When a robot backs onto its charger, this piece carries the two live contact bars and keeps them apart at 29.2 V and 10 A. From the middle of the bracket face behind it, the bars' outer faces must stand 44 mm out and their centres 11 mm above and below. Each bar is 90 × 14 × 4 mm with round ends, is held by M4 screws 36 mm to each side, and has a ring terminal 8 mm wide and 22 mm long clamped to its back, 10 mm off centre. The bracket has clearance holes 54 mm to each side, reached from its far face, and lets the leads through. The piece passes an opening of 127 × 48 mm in a cover. The charger may push with 160 N. Quantity: 100 a year.

With pockets on both faces and only 100 wanted, a mould would not pay, so I print it in PA12, which also insulates.

It is a hollow box of 124 × 46 × 42 mm, leaving at least 1 mm to the cover's opening. The walls are 3 mm and the front 5 mm. The 160 N first bends the front, which spans 40 mm between the long walls. If one bar takes it all, 9 mm from the nearer wall, the moment is 160 × 9 × 31 / 40 = 1116 N mm. Under the bar the plastic is 3 mm thick and, less the terminal's window, 50 mm long, so it sees 1116 / (50 × 3² / 6) = 15 MPa, about a third of the 45 MPa or so that printed PA12 bears. From there the push runs back through about 960 mm² of wall, well under 1 MPa. Each bar lies in a recess 2 mm deep with 0.4 mm of play all round, so it cannot turn and stands 2 mm proud. Between the recesses 7.2 mm of plastic remains.

Behind each bar a 40 × 10 mm window lets the terminal lie directly on the copper, so no plastic creeps in the current's joint. Bosses take heat-set M4 inserts: four for the bars, and two at the ends for screws from behind the bracket. The front edges have a 2 mm chamfer.

The model, in build123d:

```python
"""Dock insulator."""

from functools import cache
from build123d import *

SIDES = (1, -1)
CORNERS = [(sx, sy) for sx in SIDES for sy in SIDES]
UNDER = (Align.CENTER, Align.CENTER, Align.MAX)
INSERT_D, INSERT_L = 5, 6
DOCK = (124, 46, 42)
DOCK_WALL = 3
DOCK_FACE = 5
DOCK_SCREW_X = 54
DOCK_BOSS = 11
CONTACT = (90, 14, 4)
CONTACT_PITCH = 22
CONTACT_SCREW_X = 36
CONTACT_SUNK = 2
LUG_WINDOW = (40, 10)
CONTACT_SCREWS = [(sx * CONTACT_SCREW_X, sz * CONTACT_PITCH / 2) for sx, sz in CORNERS]
CONTACT_SEAT = DOCK[2] - CONTACT_SUNK


def pair(centre, dx=0, dy=0):
    return [(centre[0] + s * dx, centre[1] + s * dy) for s in SIDES]


def holes(d, places, depth=None):
    with Locations(*places):
        Hole(d / 2, depth)


@cache
def make_dock_insulator():
    """A hollow nose that holds the contact bars out from the bracket; its screws come from the bracket's far face. The origin is the middle of its back; Z points outward and Y up."""
    ends = pair((0, 0), DOCK_SCREW_X)
    with BuildPart() as insulator:
        with BuildSketch():
            RectangleRounded(*DOCK[:2], 6)
        extrude(amount=DOCK[2])
        chamfer(insulator.faces().sort_by(Axis.Z)[-1].edges(), 2)
        with BuildSketch():
            RectangleRounded(DOCK[0] - 2 * DOCK_WALL, DOCK[1] - 2 * DOCK_WALL, 6 - DOCK_WALL)
            with Locations(*ends):
                Rectangle(DOCK_BOSS, DOCK_BOSS, mode=Mode.SUBTRACT)
        extrude(amount=DOCK[2] - DOCK_FACE, mode=Mode.SUBTRACT)
        with Locations(*[(x, y, CONTACT_SEAT) for x, y in CONTACT_SCREWS]):
            Cylinder(DOCK_BOSS / 2, INSERT_L + 5, align=UNDER)
        with BuildSketch(Plane.XY.offset(DOCK[2])):
            with GridLocations(0, CONTACT_PITCH, 1, 2):
                SlotOverall(CONTACT[0] + 0.8, CONTACT[1] + 0.8)
        extrude(amount=-CONTACT_SUNK, mode=Mode.SUBTRACT)
        with BuildSketch(Plane.XY.offset(DOCK[2])):  # each terminal lies on its contact's back, clear of the plastic
            with GridLocations(0, CONTACT_PITCH, 1, 2):
                RectangleRounded(*LUG_WINDOW, 2)
        extrude(amount=-DOCK_FACE, mode=Mode.SUBTRACT)
        holes(INSERT_D, ends + [(x, y, CONTACT_SEAT) for x, y in CONTACT_SCREWS], INSERT_L + 3)
    return insulator.part


result = make_dock_insulator()
```
